- Supports the rear end of a long pack of test card behind its feeding trough.
- Datum: the rear face of the trough's floor, with an M6 hole drilled 12 mm deep and tapped for 10 mm, its axis 5.5 mm below the underside of the card.
- A new pack is 10 mm wide and reaches 85 mm behind the datum. It weighs 0.3 g per millimetre and slides forward as it is used up.
- The trough's side walls run on for 7 mm past the datum, 10.4 mm apart.
- A hand that loads card may press the free end down with 20 N.
- The part rides on a test head whose total weight is fixed, so every gram counts.
- Abrasive card, dry laboratory air.
- One per machine, 60 a year.

The card's own weight here is only 85 x 0.3 = 26 g, so the hand sets the strength and the head sets the mass. A plain round rod, 10 mm in diameter and 85 mm long, supports a new pack to its end. It passes between the trough's walls, and its top lies 0.5 mm below the card, so the pack can't catch on it when it slides forward.

An M6 stud, 10 mm long, is turned on one end, with a 4.6 mm relief so that the shoulder seats. That relief is the weak place: 20 N at the tip gives 20 x 85 / 9.56 = 178 MPa. 6061-T6 stands that, though not twice as much.

In aluminium the rod weighs 19 g, in steel it would weigh 54 g. It is drawn bar, so only the ends are turned, in a collet, with a 1 mm chamfer at the free end. Then it is anodised.

The model, in FreeCAD:

```python
"""Tail rod. Carries the tail of the card pack; M6 end.

Drawn upright: the shoulder, at z = 0, seats on the rear face of the trough's floor, and +z points to the rear.
"""

import FreeCAD as App
import Part
from FreeCAD import Vector

TAIL_ROD_D, TAIL_ROD_L, TAIL_ROD_END = 10, 85, 10

r = TAIL_ROD_D / 2
profile = [
    (0, -TAIL_ROD_END),
    (2.3, -TAIL_ROD_END),
    (3, 0.7 - TAIL_ROD_END),
    (3, -2),
    (2.3, -2),
    (2.3, 0),
    (r, 0),
    (r, TAIL_ROD_L - 1),
    (r - 1, TAIL_ROD_L),
    (0, TAIL_ROD_L),
]
outline = Part.makePolygon([Vector(x, 0, z) for x, z in profile + profile[:1]])
rod = Part.Face(outline).revolve(Vector(0, 0, 0), Vector(0, 0, 1), 360)

result = rod
Part.show(result)
```
